Each of a drone's four folding legs needs a strut between the hinged socket at its top and the foot.

- Socket: bore 25.1 mm, 31 deep, with two M3 bolts straight through at 10 and 23 mm from its floor.
- Foot: its shoulder lies 330 mm from the socket's floor and its sole 16 mm lower. One M3 screw enters from one side, 15 mm above the shoulder.
- The foot's spigot, and a core under the bolts, are turned to suit the strut.
- Load: 100 N sideways at the sole, without lasting damage.
- Grass, gravel and rain.
- 240 a year.

The side load bends the strut most at the socket's mouth, 315 mm above the sole: 100 × 0.315 = 31.5 N m. A round tube takes this equally well from every side and fits the socket as it comes, so I saw it from standard 25 × 1 mm tube.

Its section modulus is 435 mm³, which gives 72 MPa. 6061-T6 yields at about 275, so nearly four times the load is in hand, and the tube weighs only 67 g. It bends less than 3 mm itself.

Machining is a cut to 330 mm and drilling in a jig. Two 3.4 mm holes pass both walls for the socket's bolts, 307 and 320 mm from the lower end. The foot's screw needs a hole in one wall only, at 15 mm. Anodising protects the surface. A 1 mm wall would cave in under the bolts, so they rely on the core inside.

CAD program (OpenSCAD, mm):

```openscad
// Leg tube.

$fn = 96;

eps = 0.01;

CLEAR = 3.4;  // clearance holes, M3
SOCKET_FLOOR = 47;
SOCKET_BOLTS = [57, 70];
TUBE_D = 25;
TUBE_WALL = 1;
TUBE_L = 330;
FOOT_SCREW_H = 15;

module ring(bore, outside, width) {
    difference() {
        cylinder(d = outside, h = width);
        translate([0, 0, -eps])
            cylinder(d = bore, h = width + 2 * eps);
    }
}

// Hole from the tube's -y side, at height z from its lower end.
module tube_hole(z, through) {
    depth = through ? TUBE_D + eps : TUBE_D / 2;
    translate([0, -TUBE_D / 2 - eps, z])
        rotate([-90, 0, 0])
            cylinder(d = CLEAR, h = depth + eps);
}

module tube() {
    difference() {
        ring(TUBE_D - 2 * TUBE_WALL, TUBE_D, TUBE_L);
        for (s = SOCKET_BOLTS)
            tube_hole(TUBE_L + SOCKET_FLOOR - s, through = true);
        tube_hole(FOOT_SCREW_H, through = false);
    }
}

tube();
```
